Carry heat from a round motor controller board into the aluminium plate below it. Datum: board centre.

- The board is 49 mm across and is screwed down on four 5 mm bosses, 21 mm from the centre at ±53° and ±127°. They hold it 1.3 mm above the plate.
- The power transistors are on the half toward +x. Under the other half are a lamp, small resistors and programming pads, which must stay uncovered.
- The board's copper must not touch the plate.
- It must stay in place while the board is fitted, and must not bend the board.
- Continuous vibration; 6,000 a year.

The gap is fixed at 1.3 mm by the bosses, so the part has to be soft and slightly thicker than that. Filled silicone sheet of 1.5 mm is squeezed by 0.2 mm, or 13%. That keeps both faces in contact without bowing the board between its screws. Silicone also insulates, and a self-adhesive face holds it to the plate.

It covers only the transistor half: from the centre line to x = 21 mm, and 25 mm wide. Its side edges pass the bosses with 1.8 mm to spare, and its outer corners stay within the board. The corners have a 2 mm radius. A plain outline in one thickness suits a steel-rule die.

The part in CadQuery (millimetres):

```python
"""Thermal pad."""

import cadquery as cq

PAD_T = 1.5
PAD_X, PAD_W, PAD_CORNER = (0, 21), 25, 2  # soft gap pad under the transistors only

result = (
    cq.Workplane("XY")
    .box(PAD_X[1] - PAD_X[0], PAD_W, PAD_T, centered=(False, True, False))
    .translate((PAD_X[0], 0, 0))
    .edges("|Z")
    .fillet(PAD_CORNER)
)
```
